Closed output face for a robot gear reducer. Datum z = 0 is its seat on the toothed ring; the robot arm is at +z.

- The ring is 84.99 mm outside and 9 mm thick; centre on it. A 68 × 1 O-ring in its face needs a flat.
- The arm fits a 60 h7 spigot, 3 mm high, and sixteen M4 bolts on a 77 mm circle (from 11.25°, 22.5° pitch).
- On that circle, M3 socket screws at 45°, 135°, 225° and 315° have heads 5.5 mm wide and 3 mm high, kept below the surface. Dowels of 3 mm at 90° and 270° stand 3.5 mm into you.
- A 6900 bearing (22 mm outside) lies from z = -0.5 to 5.5. Behind it go a split wave washer, 22.3 mm outside and 0.5 mm high when fitted, and a 0.2 mm shim, both captive.
- A flexing gear mouth, 60 to 65 mm across, ends at z = -0.3.

Clamped torque is 284 N m, forward shaft thrust 360 N. We build 3,000 yearly.

The bearing and its washer need a pocket 6.2 mm deep, while the bolted band is only 5.5 mm thick. So I form a centre boss over the pocket, which leaves 1.8 mm of steel above it and still ends 0.5 mm below the spigot's top. Around the boss a dish brings the floor down to z = 5, which saves weight.

C45 is strong enough for a clamped plate. It is forged with the dish, turned on both sides, drilled, and ground at skirt, bearing seat and spigot.

A 2.5 mm skirt reaches 3 mm over the toothed ring and centres the cover. Inside, a 1 mm recess between 30 and 66 mm diameter leaves 1.3 mm in front of the flexing gear. The O-ring's flat lies outside it.

The pocket ends in a groove 22.6 mm across and 1.6 mm wide. The split washer springs into it and keeps the shim in place. The groove reaches past the bearing's face, so the washer presses on the bearing and not on the groove's wall.

CAD program (FreeCAD, mm):

```python
"""Cover. The output face: spigot, dish and centre boss outside; skirt and blind bearing seat, with the washer's groove, inside. z = 0 is its seat on the circular spline."""

import FreeCAD as App
import Part
from FreeCAD import Vector
from math import cos, radians, sin, tan

SPIGOT_PLAY = 0.015
BEARING_PLAY = 0.005
EDGE = 0.5  # chamfer of outside edges and lead-ins
BREAK = 0.3  # chamfer of small edges and hole mouths
BOLT_HOLE_D = 4.5
OUTPUT_PCD, OUTPUT_BOLTS = 77, 16
SCREW_HOLE_D = 3.4
COVER_SCREWS, COVER_SCREW_ANGLE = 4, 45
COVER_SINK_D, COVER_SINK = 6, 3.3
DOWELS = 2
DOWEL_ANGLE = 90
DOWEL_SLIP_D = 3.2
COVER_DOWEL_DEPTH = 4
FRONT_BEARING = (10, 22, 6)
WASHER_H = 0.5
WASHER_GROOVE_D, WASHER_GROOVE_W = 22.6, 1.6  # the groove reaches past the bearing's face, so the washer bears on the bearing alone
SHIM = (16, 21.9, 0.2)  # DIN 988 (bore, outside, thickness), captive behind the washer; picked for each unit
PLATE_T = 4
INNER_W = 21
DIAPHRAGM_GAP = 0.7
FLEX_BEARING = (45.2, 61.3, 9)
RIM_T = 3.3
SPLINE_D = 85
SPLINE_T = 9
COVER_D, SPIGOT_D = 90, 60  # the spigot is h7
DISH_D, DISH_FLOOR_D, BOSS_D, BOSS_TOP_D, BLEND = 55, 49, 29, 23, 1
COVER_BAND, COVER_T, SPIGOT_H, DISH_DEPTH, BOSS_H = 8.5, 5.5, 3, 3.5, 3
CLEAR_D, CLEAR_HUB_D, CLEAR = 66, 30, 1  # room for the flexspline's mouth
COLLAR = 0.5
CAM_SINK = 1
RIM_AT = PLATE_T
OUTER_AT = RIM_AT + RIM_T
INNER_AT = OUTER_AT + DIAPHRAGM_GAP
SPLINE_AT = INNER_AT + INNER_W
COVER_AT = SPLINE_AT + SPLINE_T
CAM_AT = COVER_AT - CAM_SINK - FLEX_BEARING[2]
FRONT_AT = CAM_AT + FLEX_BEARING[2] + COLLAR
WASHER_AT = FRONT_AT + FRONT_BEARING[2]
SHIM_AT = WASHER_AT + WASHER_H
SEAT_FLOOR_AT = SHIM_AT + SHIM[2]


def ring_of(pcd, count, start=0.0):
    return [(pcd / 2 * cos(radians(start + 360 * k / count)), pcd / 2 * sin(radians(start + 360 * k / count))) for k in range(count)]


OUTPUT_BOLT_XY = ring_of(OUTPUT_PCD, OUTPUT_BOLTS, 180 / OUTPUT_BOLTS)
COVER_SCREW_XY = ring_of(OUTPUT_PCD, COVER_SCREWS, COVER_SCREW_ANGLE)
OUTPUT_DOWEL_XY = ring_of(OUTPUT_PCD, DOWELS, DOWEL_ANGLE)


def revolved(*corners):
    """Half a section as (radius, z), revolved about z. A third number chamfers that corner, or rounds it if negative."""
    points = [Vector(corner[0], 0, corner[1]) for corner in corners]
    start = end = points[0]  # the first corner is always sharp
    edges = []
    for i in range(1, len(corners)):
        p = points[i]
        if len(corners[i]) == 2:
            edges.append(Part.LineSegment(end, p).toShape())
            end = p
            continue
        size = corners[i][2]
        back = (points[i - 1] - p).normalize()
        ahead = (points[(i + 1) % len(points)] - p).normalize()
        if size > 0:
            first, last = p + back * size, p + ahead * size
            blend = Part.LineSegment(first, last)
        else:
            radius, half = -size, back.getAngle(ahead) / 2
            first, last = p + back * (radius / tan(half)), p + ahead * (radius / tan(half))
            middle = p + (back + ahead).normalize() * (radius / sin(half) - radius)
            blend = Part.Arc(first, middle, last)
        edges += [Part.LineSegment(end, first).toShape(), blend.toShape()]
        end = last
    edges.append(Part.LineSegment(end, start).toShape())
    solid = Part.Face(Part.Wire(edges)).revolve(Vector(0, 0, 0), Vector(0, 0, 1), 360)
    if solid.Volume < 0:
        solid.reverse()
    return solid


def bore(d, depth, mouth):
    """A hole's solid from z = 0 down, with its chamfered mouth."""
    return revolved((0, 0), (d / 2 + mouth, 0), (d / 2, -mouth), (d / 2, -depth), (0, -depth))


def down(hole, z, points):
    """Holes that go in from a face that looks toward the arm."""
    return [hole.translated(Vector(x, y, z)) for x, y in points]


def up(hole, z, points):
    """Holes that go in from a face that looks toward the shaft."""
    turned = hole.rotated(Vector(0, 0, 0), Vector(1, 0, 0), 180)
    return [turned.translated(Vector(x, y, z)) for x, y in points]


top, skirt, seat = COVER_T + SPIGOT_H, COVER_T - COVER_BAND, SEAT_FLOOR_AT - COVER_AT
floor, slope = top - DISH_DEPTH, (DISH_D - DISH_FLOOR_D) / 2
spigot, bearing = (SPIGOT_D - SPIGOT_PLAY) / 2, (FRONT_BEARING[1] + BEARING_PLAY) / 2
cover = revolved((0, floor + BOSS_H), (BOSS_TOP_D / 2, floor + BOSS_H, -BLEND), (BOSS_D / 2, floor, -BLEND), (DISH_FLOOR_D / 2, floor, -BLEND),
                 (DISH_D / 2, floor + slope), (DISH_D / 2, top, BREAK), (spigot, top, EDGE), (spigot, COVER_T), (COVER_D / 2, COVER_T, EDGE), (COVER_D / 2, skirt, EDGE),
                 (SPLINE_D / 2, skirt, EDGE), (SPLINE_D / 2, 0), (CLEAR_D / 2, 0), (CLEAR_D / 2, CLEAR), (CLEAR_HUB_D / 2, CLEAR), (CLEAR_HUB_D / 2, 0),
                 (bearing, 0, EDGE), (bearing, seat - WASHER_GROOVE_W), (WASHER_GROOVE_D / 2, seat - WASHER_GROOVE_W), (WASHER_GROOVE_D / 2, seat), (0, seat))
cover = cover.cut(down(bore(BOLT_HOLE_D, COVER_T, BREAK / 2), COVER_T, OUTPUT_BOLT_XY))
cover = cover.cut(down(bore(COVER_SINK_D, COVER_SINK, BREAK / 2), COVER_T, COVER_SCREW_XY))
cover = cover.cut([Part.makeCylinder(SCREW_HOLE_D / 2, COVER_T, Vector(x, y, 0)) for x, y in COVER_SCREW_XY])
cover = cover.cut(up(bore(DOWEL_SLIP_D, COVER_DOWEL_DEPTH, BREAK), 0, OUTPUT_DOWEL_XY))

result = cover.removeSplitter()
Part.show(result)
```
